This piston works in the pulling cylinder of a robot's counterbalance, with oil on its rod side and air behind it.

- Bore: 60 mm, honed, 334 mm long between its end faces. The piston travels up to 291 mm in it, so it may be at most 43 mm long.
- Rod: 30 mm, with a 28 mm long M24×1.5 end and a flat shoulder. It is tightened to 220 N·m while held by its own flats.
- Seal: a U-cup for a housing 50 mm in diameter and 8 mm wide.
- Guide strip: 2.5 mm thick, for grooves 5.6 mm wide. Metal must not touch the bore.
- Pressure: 110 to 250 bar, which is up to 53 kN into the rod.
- No oil may reach the air side, along the rod's thread either.
- 1,500 a year.

The piston is a plain turned part in C45; the strips do the sliding, so it needs no bearing metal.

- It is 38 mm long. The seal sits in the middle, with a guide strip near each end to keep the piston straight.
- The outside is 59.6 mm, 0.2 mm clear of the bore all round. The strips' grooves are 55 mm at the root, so the strips fill the gap to 60 mm.
- The M24×1.5 socket is blind, threaded for 30 mm and bored to 33. The 5 mm floor closes the way along the thread without another seal.
- A spanner can't grip the outside without harming the lands. Two 8 mm holes, 40 mm apart in the air-side face, take a face spanner: 220 N·m puts 5.5 kN on each pin.

The model, in FreeCAD:

```python
"""Piston."""

import math
import FreeCAD as App
import Part
from FreeCAD import Vector

BARREL_BORE = 60
PISTON_LENGTH = 38
PISTON_SEAL = (50, 60, 8)
GUIDE_BAND = (5.6, 2.5)
LAND_PLAY = 0.4
ROD_THREAD = (24, 1.5)
ROD_END = 28
PISTON_PINS = (8, 8, 40)  # holes for a face spanner: across, deep, apart


def turned(profile, at=Vector(0, 0, 0)):
    """A body of revolution through (radius, z), about the z axis through at."""
    points = [Vector(r, 0, z) for r, z in profile]
    face = Part.Face(Part.makePolygon(points + points[:1]))
    return face.revolve(Vector(0, 0, 0), Vector(0, 0, 1), 360).translated(at)


def oblong(x0, x1, y0, y1):
    return [(x0, y0), (x1, y0), (x1, y1), (x0, y1)]


def sleeve(outside, z0, z1, edge=0.5):
    """The profile of a round body with a lead-in at both outer edges."""
    r = outside / 2
    return [(0, z0), (r - edge, z0), (r, z0 + edge), (r, z1 - edge), (r - edge, z1), (0, z1)]


PISTON_OUTSIDE = sleeve(BARREL_BORE - LAND_PLAY, 0, PISTON_LENGTH)
BAND_ROOT = BARREL_BORE - 2 * GUIDE_BAND[1]
PISTON_GROOVES = [(d / 2, (middle - wide / 2, middle + wide / 2)) for d, wide, middle in
                  ((BAND_ROOT, GUIDE_BAND[0], 6), (PISTON_SEAL[0], PISTON_SEAL[2], PISTON_LENGTH / 2), (BAND_ROOT, GUIDE_BAND[0], PISTON_LENGTH - 6))]


def rod_socket(z):
    """The flat-bottomed thread for an end of the piston rod."""
    size, pitch = ROD_THREAD
    r, core = size / 2, (size - pitch) / 2
    length = ROD_END + 2
    depth = ROD_END + 5  # blind, so that no oil creeps along it
    return turned([(0, 0), (r + 0.3, 0), (r, -0.3), (r, -length), (core, -length), (core, -depth), (0, -depth)], Vector(0, 0, z))


def pin_hole(x):
    """A drilled hole, up from the lower face."""
    d, depth, _ = PISTON_PINS
    r = d / 2
    return turned([(0, -2), (r, -2), (r, depth), (0, depth + r / math.tan(math.radians(59)))], Vector(x, 0, 0))


piston = turned(PISTON_OUTSIDE)
for root, span in PISTON_GROOVES:
    piston = piston.cut(turned(oblong(root, BARREL_BORE, *span)))
piston = piston.cut(rod_socket(PISTON_LENGTH))
for x in (PISTON_PINS[2] / 2, -PISTON_PINS[2] / 2):
    piston = piston.cut(pin_hole(x))

result = piston.removeSplitter()
Part.show(result)
```
